At the front of a 10 mm surgical shaft, a clevis carries two jaws that swing on one pin. Take the pin's axis as datum and measure toward the hand.
The jaws lie lapped together, 4.96 mm thick in all. Their tails sweep out to 16.1 mm, and the jaws' roots leave a round space of 4.55 mm radius about the pin. The pin is cold-drawn 316 stainless, 2.97 mm across. A drive piece, 5.9 mm across with flats 4.6 mm apart, slides 4.35 mm along the axis from behind; its front, up to 7.6 mm high, works between 6.6 and 16 mm. The tube begins at 22 mm: 10 mm outside, tapped M8.5 × 0.5 for 7.5 mm. The drive's reaction, up to 900 N, passes from pin to tube. Water must drain out here. Steam at 134 °C, 1,500 a year.

The cheeks guide the jaws sideways and must not wear, so I use hardened 420 stainless. It doesn't weld well, so the clevis screws into the tube: M8.5 × 0.5 behind a 10 mm shoulder, with a 1 mm relief so that the shoulder seats. The weakest section lies across the pin hole, where 900 N over 15.5 mm² gives 58 MPa.

The piece is turned, then milled. The slot is 5 mm wide and runs 18 mm behind the pin. That leaves 1.9 mm beyond the tails' sweep, so the wheel can grind both cheeks flat past it. Its inside corners are R1.6.

The cheeks end in a 4.4 mm radius, 0.15 mm clear of the jaws' roots. The pin's 3 mm hole is countersunk at 90° in each cheek. The pin is riveted there and ties the cheeks together, with no head outside the 10 mm outline. The 6 mm bore guides the drive piece, and its flats let the water through.

The model, in CadQuery:

```python
"""Clevis."""

from math import radians, tan
import cadquery as cq

SHAFT_D = 10
JAW_PIN_D, RIVET_FROM = 3, 4.1  # both ends are peened into countersinks and dressed flush
NOSE_R = 4.4
GAP_W = 5
GAP_TO = 18
GAP_R = 1.6
CLEVIS_L = 22
CLEVIS_BORE = 6
CLEVIS_BORE_FROM = 16.5
CLEVIS_M = 8.5
CLEVIS_GRIP = 7
RELIEF_L, RELIEF_DROP = 1, 0.7  # between the shoulder and the thread
CLEVIS_END = CLEVIS_L + CLEVIS_GRIP


def turned(outline):
    """A solid of revolution about X from (place, diameter) pairs."""
    points = [(place, d / 2) for place, d in outline]
    return cq.Workplane("XY").polyline(points).close().revolve(360, (0, 0, 0), (1, 0, 0))


def rivet(d):
    """A pin with a 90 degree head at each end."""
    end = SHAFT_D / 2 + 0.5
    head = d / 2 + end - RIVET_FROM
    return (
        cq.Workplane("XZ")
        .polyline([(0, -end), (head, -end), (d / 2, -RIVET_FROM), (d / 2, RIVET_FROM), (head, end), (0, end)])
        .close()
        .revolve(360, (0, 0, 0), (0, 1, 0))
    )


relief = CLEVIS_M - RELIEF_DROP
body = turned([
    (-SHAFT_D / 2, 0), (-SHAFT_D / 2, SHAFT_D), (CLEVIS_L, SHAFT_D),
    (CLEVIS_L, relief), (CLEVIS_L + RELIEF_L, relief), (CLEVIS_L + RELIEF_L, CLEVIS_M),
    (CLEVIS_END - 0.4, CLEVIS_M), (CLEVIS_END, CLEVIS_M - 0.8), (CLEVIS_END, 0),
])

# everything outside the round nose
nose = (
    cq.Workplane("XY")
    .moveTo(0, NOSE_R)
    .threePointArc((-NOSE_R, 0), (0, -NOSE_R))
    .lineTo(0, -SHAFT_D)
    .lineTo(-SHAFT_D, -SHAFT_D)
    .lineTo(-SHAFT_D, SHAFT_D)
    .lineTo(0, SHAFT_D)
    .close()
    .extrude(SHAFT_D, both=True)
)

gap = cq.Workplane("XY").box(2 * GAP_TO, 2 * SHAFT_D, GAP_W).edges("|Y").fillet(GAP_R)

# the bore, with the room that a 118 degree drill leaves ahead of it
drill_d = CLEVIS_BORE - 0.2
drill_to = CLEVIS_BORE_FROM - 0.6
bore = turned([
    (CLEVIS_END, 0), (CLEVIS_END, CLEVIS_BORE), (CLEVIS_BORE_FROM, CLEVIS_BORE),
    (CLEVIS_BORE_FROM, drill_d), (drill_to, drill_d),
    (drill_to - drill_d / 2 / tan(radians(59)), 0),
])

result = body.cut(nose).cut(gap).cut(bore).cut(rivet(JAW_PIN_D))
```
